- Job: spreads the load of one leg of a robot's stand on a concrete floor, and ties the leg down.
- Leg: upright square hollow section, 152.4 mm outside, 6.35 mm wall, centred on the foot. It is cut to suit the foot's thickness. The stand's deck covers its top, but for an open 8.5 mm vent hole over the leg's middle.
- Floor: hall concrete, to be loaded to no more than 1 MPa. The hirer's anchors are M20, and a socket 45 mm across must pass over each nut beside the leg.
- Load in a crash stop: 25 kN down, 10 kN up, 2 kN sideways.
- Room: 270 mm from the leg's centre each way.
- Hosed down, and moved several times a season by people who handle it by hand.
- 1,600 a year.

The anchors, and the socket that must pass beside the leg, set the size. I take a plate 300 mm square. Under 25 kN it presses on the concrete with 0.28 MPa.

The anchors go in the corners, 118 mm from the centre each way, in 22 mm holes. That puts them 42 mm outside the leg's faces, so the socket fits beside the weld. In uplift two anchors hold 5 kN on that 42 mm arm. The 210 Nm bend 15.88 mm plate to about 17 MPa, far below the yield of S235, which also welds readily to the leg.

The shape is flat, so a laser cuts outline and holes in one go, with no tool to pay for. The corners are rounded to 20 mm, and tumbling takes off the sharp edges before people carry the piece. It is painted once it is welded to the leg.

A foot without a drain would shut the leg's lower end, so water hosed in through the deck's vent hole would stay there and rust the leg from inside. So the foot has a slot 10 mm wide and 40 mm long, from 56 to 96 mm from the centre, that leads out under the middle of one leg wall. It is open for 14 mm inside the leg and 20 mm outside, and what water stays in it lies below the leg. The weld stops on each side of the slot.

The model, in CadQuery:

```python
"""Platform foot."""

import cadquery as cq

FOOT_THICK = 15.88

result = (
    cq.Workplane("XY")
    .box(300, 300, FOOT_THICK, centered=(True, True, False))
    .edges("|Z")
    .fillet(20)
)

holes = (
    cq.Workplane("XY")
    .rarray(2 * 118, 2 * 118, 2, 2)
    .circle(22 / 2)
    .extrude(FOOT_THICK)
)

# drains the leg under its wall; the weld stops on each side
drain = cq.Workplane("XY").center(76, 0).slot2D(40, 10).extrude(FOOT_THICK)

result = result.cut(holes).cut(drain)
```
